- Turning outer tube of a conveyor drum with its motor and gears inside. It pulls a 300 mm belt by friction and must keep it centred without side guides.
- A housing enters each end. Its skirt is 109.09 mm across (±0.02) and reaches 29 mm in. The housings' shoulders, 112.4 mm across, stand 340 mm apart.
- Measured from the shell's end, each skirt has a 7 mm band for retaining compound centred at 10 mm, and a 1.5 mm O-ring at 19 mm on a groove floor of 106.7 mm.
- Gears up to 103 mm across lie inside and must pass through.
- Diameter under the belt: 100 to 125 mm.
- Belt tension 2,000 N; torque 42 Nm, and 105 Nm when the belt jams.
- Carries cartons and food trays; hosed down after each shift.
- Mass 3 kg at most.
- 20,000 a year.

Daily hosing near food calls for stainless steel, and a round part with two accurate seats suits turning from cold-drawn 304 tube. The tube's own 108.2 mm bore stays as drawn between the seats.

The middle is 113.3 mm across. Over the last 85 mm at each end it falls to 112.4, which centres the belt and meets the housings flush.

The seats are bored to 109 mm, so the skirts sit 0.09 mm tight. The compound carries a jam: 7 × π × 109 mm² at 4 MPa, on a 54.5 mm radius, holds about 520 Nm. Each mouth opens to 110.2 mm, wider than the O-ring's 109.7 in its groove, so the ring isn't cut on entry.

The wall is 2.55 mm in the middle and 1.7 to 1.9 at the seats. Belt tension bends the middle with about 95 Nm, and 95,000/24,000 mm³ is only 4 MPa. The shell weighs about 2.2 kg; a 5 mm wall would double that and break the limit.

CAD program (OpenSCAD, mm):

```openscad
// Shell.

$fn = 256;

CROWN_D = 113.3;
END_D = 112.4;
SHELL_L = 340;
CROWN_TAPER = 85;
TUBE_BORE = 108.2;
SEAT_D = 109;
SEAT_L = 31;

seat = SEAT_D / 2;
end = END_D / 2;

// The (radius, z) outline of one half, from the bore out to the crown.
half = [
    [TUBE_BORE / 2, SEAT_L + 1],
    [seat, SEAT_L],
    [seat, 2],
    [seat + 0.6, 0],
    [end, 0],
    [CROWN_D / 2, CROWN_TAPER]
];

module shell() {
    rotate_extrude()
        polygon(concat(
            half,
            [for (i = [len(half) - 1 : -1 : 0]) [half[i][0], SHELL_L - half[i][1]]]
        ));
}

shell();
```
